- Shields a robot's cables from a motor shaft that spins round them at up to 4,300 rpm.
- Datum: the front face of the forearm's web, counting backward.
- The web is 6 mm thick, with a bore of 12.1 mm that holds the tube by retaining compound; the tube turns with the forearm, up to 170° each way.
- From 6 to 111 mm it passes through bores of 13 mm, partly in the spinning shaft.
- At the far end waits a plastic bush with a cone, 14 mm wide at 112 mm, then a running bore of 12.15 mm from 113.4 to a step at 117.5 mm.
- Inside: two sleeves of 4.5 mm and three wires of 1.6 mm, which twist.
- A nylon cable bush, 10.95 mm outside and 6 mm long, is glued into the front mouth first; its flange stops the tube flush with the web's front face. Its throat is 10.2 mm, as is the far bush's behind the step.
- It goes in blind, from the front, after the drive is in place.
- Dry, light grease. 120 a year.

The bores around it allow an outside diameter of 12 mm with 0.5 mm to the spinning shaft. Two sleeves side by side need 9 mm, so the wall has to be thin: 12 x 0.5 mm stainless tube leaves 11 mm, and the bushes at its ends 10.2 mm. It is a stock size, doesn't rust, and is smooth enough for cables to slide on. Stock tube can be 0.1 mm oversize, though, which would fill the web's bore and leave no room for the compound, so it is ordered at 12.05 mm outside at most.

At nearly 120 mm long and held only at the front, a thin tube could swing into the shaft. It therefore runs in the bush as well. With the front end flush with the web, a length of 116.5 mm puts 3.1 mm of it into the running bore and stops 1 mm before the step, so it never bottoms.

The leading end has a 0.3 mm chamfer outside, to follow the cone when it is pushed in blind. Apart from that it is sawn and brushed at both mouths, so that no burr meets the cables.

The part in FreeCAD (millimetres):

```python
"""J4 cable tube. z runs forward along it; the front face of the forearm's web lies at z = 22."""

import FreeCAD as App
import Part
from FreeCAD import Vector

TUBE_LEAD_IN = 0.3
lead_in = TUBE_LEAD_IN

(d, wall), start, end = (12, 0.5), -94.5, 22

tube = Part.makeCylinder(d / 2, end - start, Vector(0, 0, start))
rim = [e for e in tube.Edges if abs(e.CenterOfMass.z - start) < 1e-6]
tube = tube.makeChamfer(lead_in, rim)
tube = tube.cut(Part.makeCylinder(d / 2 - wall, end - start + 2, Vector(0, 0, start - 1)))

result = tube
Part.show(result)
```
